Two joints of a robot are driven by toothed belts. This part holds each motor and lets its belt be fitted and tightened. Origin on the motor's axis; +x points to the driven pulley.

- Motor: 40 mm square, pilot Ø30 × 2.5, flange 6 mm thick, two M4 screws on a Ø46 circle at 45° and 225°.
- Its shaft is 21 mm long, with a 7 mm pulley flush with the end. The belt's middle runs 12.5 mm beyond the seat.
- Seat: flat, with four M4 threads at x ±12, y ±25.
- The motor must move 4.5 mm toward the driven pulley and 1.5 mm away from it.
- Room, movement included: at one joint x −25.3 to +59.7, y ±32, with R6.5 corners; at the other x ±28, y ±34, with R10.5 corners.
- Belt pull up to 66 N, plus tension.
- 600 a year, two in each robot.

The belt line fixes the thickness: 21 − 3.5 − 12.5 = 5 mm. In steel that is enough to tap the motor's M4 threads straight into the plate, and M4 × 10 screws engage 4 mm past the flange. A flat blank of S235 is laser cut, tapped and zinc plated.

Four slots, 4.5 mm wide, run from 4.5 mm behind each screw's normal place to 1.5 mm ahead. That gives the motor its travel both ways.

The plate is 46 × 62 mm with R6 corners. The seat screws' 7 mm heads stand 1.5 mm clear of the motor's sides, and 3.75 mm of steel remains beyond the slots. At both ends of travel it stays inside both rooms, by 0.2 mm at the tightest: there, with the motor 4.5 mm in, its R6 corner nears an R10.5 one.

The pilot hole is Ø30.3. It need not centre the motor closely, since sliding sets the belt anyway.

The part in OpenSCAD (millimetres):

```openscad
// Motor plate.

$fn = 96;

eps = 0.01;

clear_4 = 4.5;  // clearance for an M4 screw

// the motor's flange
pilot = 30;
pcd = 46;
screw = 4;

motor_plate = [46, 62, 5];
corner_r = 6;
plate_slots = [12, 25];
belt_travel = [4.5, 1.5];  // of a motor: inward, to get its flanged pulley into the belt, and outward, to tension it

module oblong(size, r) {
    offset(r) square([size[0] - 2 * r, size[1] - 2 * r], center = true);
}

module slot(a, b, width) {
    hull() {
        translate(a) circle(d = width);
        translate(b) circle(d = width);
    }
}

module motor_plate_outline() {
    difference() {
        oblong([motor_plate[0], motor_plate[1]], corner_r);
        circle(d = pilot + 0.3);
        for (i = [-1, 1], j = [-1, 1])
            translate([i * plate_slots[0], j * plate_slots[1]])
                slot([-belt_travel[0], 0], [belt_travel[1], 0], clear_4);
    }
}

difference() {
    linear_extrude(motor_plate[2]) motor_plate_outline();

    // tapped holes for the motor's screws
    for (angle = [45, 225])
        rotate([0, 0, angle])
            translate([pcd / 2, 0, -eps])
                cylinder(d = screw, h = motor_plate[2] + 2 * eps);
}
```
